Each of a crawler's two axles is driven by a worm through this wheel, in a closed grease trough.

- Worm: hardened and polished steel, single start, right-handed, module 1.5, 19 mm reference and 22 mm crest diameter. Its axis crosses the axle's at right angles, 35.04 mm away.
- Ratio: 34:1.
- Axle: 20.006 mm, with a 6 mm key, 22 mm long, whose top lies 12.5 mm from the axis.
- Two seal sleeves, 35 mm outside, are clamped against the wheel with their ends 24 mm apart. An O-ring in each end seals on the wheel. The sleeves go in before the axle and must hold the wheel in line until it passes through.
- Torque: 12 N m in work, 50 N m at a stall if this wheel's axle jams.
- Room: 60 mm across, 36 mm along the axle.
- 400 a year.

Against a hardened, polished worm I want a softer wheel that runs in, so it is phosphor bronze. The blank is turned, the teeth are gashed, then hobbed by plunging a hob of the worm's own size. That wraps the teeth round the worm over 12 mm, and the flanks bear along lines.

The stall sets the width. 50 N m at 25.5 mm radius is 1,960 N. Taken by one tooth, 15 mm wide, it gives 2.5 x 1,960 / (15 x 1.5) = 218 MPa, under a yield of about 260 for drawn bar. The blank must be cut from such bar: cast phosphor bronze yields at about 150, and its teeth would bend at the stall. The outer 1.5 mm each side runs on straight and helps at the root. The outside is 56.5 mm, inside the 60 mm room.

The hub is 24 mm between the sleeves' ends. Beyond it a lip of 3 mm each side, bored 35.1, sits over the sleeves and lines up the 20.04 mm bore for the axle. The keyway is broached.

CAD program (FreeCAD, mm):

```python
"""Worm wheel."""

import FreeCAD as App
import Part
from FreeCAD import Vector
from math import atan, atan2, cos, degrees, hypot, pi, radians, sin, sqrt, tan

SLIP = 0.04
LEAD_IN = 0.5
KEY_PLAY = 0.03  # a hub's keyway over its key (D10)
AXLE_D = 20
KEY_W = 6
KEYWAY_TO = 12.8
SEAL_BORE = 35
HUB_D, HUB_W, HUB_LIP = 39, 24, 3  # the lips sit on the seal sleeves, which hold the worm wheel in line while the axle goes in
BACKLASH = 0.06
WORM_MODULE, WORM_CENTRES = 1.5, 35.04  # either worm wheel alone bears the drive's peak
WORM_D = 19
WORM_LEAD = pi * WORM_MODULE
WORM_WHEEL = dict(module=WORM_MODULE, teeth=34, helix=degrees(atan(WORM_MODULE / WORM_D)))
WORM_WHEEL_W, WORM_WHEEL_D, WRAP_W = 15, 56.5, 12  # it is throated and wraps the worm over WRAP_W, so the flanks bear along lines; the teeth run on straight beyond

ORIGIN, AXIS = Vector(0, 0, 0), Vector(0, 0, 1)


def pitch_r(gear):
    return gear["module"] * gear["teeth"] / 2 / cos(radians(gear.get("helix", 0)))


def corners(*points):
    """A turned outline from (diameter, z) corners; a third number breaks that corner."""
    out = []
    for k, (d, z, *edge) in enumerate(points):
        if not edge:
            out.append((d, z))
            continue
        for other in (points[k - 1], points[k + 1]):
            run = hypot((other[0] - d) / 2, other[1] - z)
            out.append((d + (other[0] - d) * edge[0] / run, z + (other[1] - z) * edge[0] / run))
    return out


def half_section(*outlines):
    """The face to revolve about Z."""
    points = [(d / 2, z) for outline in outlines for d, z in outline]
    points = [p for k, p in enumerate(points) if p != points[k - 1]]
    return Part.Face(Part.makePolygon([Vector(r, 0, z) for r, z in points + points[:1]]))


def bore_through(d, z0, z1, edge=0.3):
    return [(d + 2 * edge, z0), (d, z0 + edge), (d, z1 - edge), (d + 2 * edge, z1)]


def keyway(length):
    width = KEY_W + KEY_PLAY
    return Part.makeBox(KEYWAY_TO, width, 2 * length, Vector(0, -width / 2, -length))


THROAT_R, HOB_R = 15, WORM_D / 2 + 1.25 * WORM_WHEEL["module"]
THROAT_AT = WORM_CENTRES - WORM_D / 2 + WORM_MODULE + THROAT_R
HUB_END = HUB_W / 2 + HUB_LIP
WORM_WHEEL_SIDE = corners((SEAL_BORE + 1.1, HUB_END), (HUB_D, HUB_END, 0.3), (HUB_D, WORM_WHEEL_W / 2), (WORM_WHEEL_D, WORM_WHEEL_W / 2))
WORM_WHEEL_BLANK = [(d, -z) for d, z in WORM_WHEEL_SIDE] + WORM_WHEEL_SIDE[::-1]
WORM_WHEEL_BORE = [*bore_through(SEAL_BORE + 0.1, -HUB_END, -HUB_W / 2, LEAD_IN)[:2], (SEAL_BORE + 0.1, -HUB_W / 2), *bore_through(AXLE_D + SLIP, -HUB_W / 2, HUB_W / 2, LEAD_IN),
                   (SEAL_BORE + 0.1, HUB_W / 2), *bore_through(SEAL_BORE + 0.1, HUB_W / 2, HUB_END, LEAD_IN)[2:]]


def worm_gap(z):
    """What the thread of a hob like the worm sweeps out of the wheel at the height z; the gap lies on +X."""
    rolling, screw, flank = WORM_WHEEL["module"] * WORM_WHEEL["teeth"] / 2, WORM_LEAD / (2 * pi), tan(radians(20))
    root = WORM_CENTRES - sqrt(HOB_R**2 - z**2)
    top = min(root + 2.3 * WORM_WHEEL["module"], WORM_WHEEL_D / 2 - 0.2)
    spot = lambda r, angle: Vector(r * cos(angle), r * sin(angle), z)

    def touch(x, side):
        """Radius and angle at which the thread's flank touches the wheel, x from the wheel's axis."""
        off = WORM_CENTRES - x
        r = hypot(off, z)
        y = side * ((WORM_LEAD / 2 + BACKLASH) / 2 - (r - WORM_D / 2) * flank) + screw * atan(z / off)
        contact = (rolling - x) / (side * flank * off / r + screw * z / r**2)
        return hypot(x, contact), atan2(contact, x) - (contact - y) / rolling

    sides, feet, heads = [], [], []
    for side in (1, -1):
        points = [touch(x, side) for x in (root + 0.1, (root + top) / 2, top)]
        feet.append(spot(root, points[0][1] - side * 0.03 / root))
        heads.append(spot(top + 1, points[-1][1]))
        sides.append([Part.makeLine(feet[-1], spot(*points[0])), Part.Arc(*(spot(*p) for p in points)).toShape(), Part.makeLine(spot(*points[-1]), heads[-1])])
    return Part.Wire([*sides[0], Part.makeLine(*heads), *sides[1][::-1], Part.makeLine(*feet)])


def loft(wires):
    return Part.makeLoft(wires, True, False, False, 8)


run_on = (WORM_WHEEL_W - WRAP_W) / 2 + 0.2
twist = degrees(run_on * tan(radians(WORM_WHEEL["helix"])) / pitch_r(WORM_WHEEL))
sections = [worm_gap(k * WRAP_W / 4) for k in range(-2, 3)]
gashes = [loft([end, end.rotated(ORIGIN, AXIS, k * twist).translated(Vector(0, 0, k * run_on))]) for k, end in ((-1, sections[0]), (1, sections[-1]))]
gap = loft(sections).fuse(gashes)

wheel = half_section(WORM_WHEEL_BLANK, WORM_WHEEL_BORE[::-1]).revolve(ORIGIN, AXIS, 360)
wheel = wheel.cut(Part.makeTorus(THROAT_AT, THROAT_R))
wheel = wheel.cut([gap.rotated(ORIGIN, AXIS, k * 360 / WORM_WHEEL["teeth"]) for k in range(WORM_WHEEL["teeth"])])
# half a pitch on, so that a tooth stands over the keyway
wheel = wheel.rotated(ORIGIN, AXIS, 180 / WORM_WHEEL["teeth"])

result = wheel.cut(keyway(HUB_W))
Part.show(result)
```
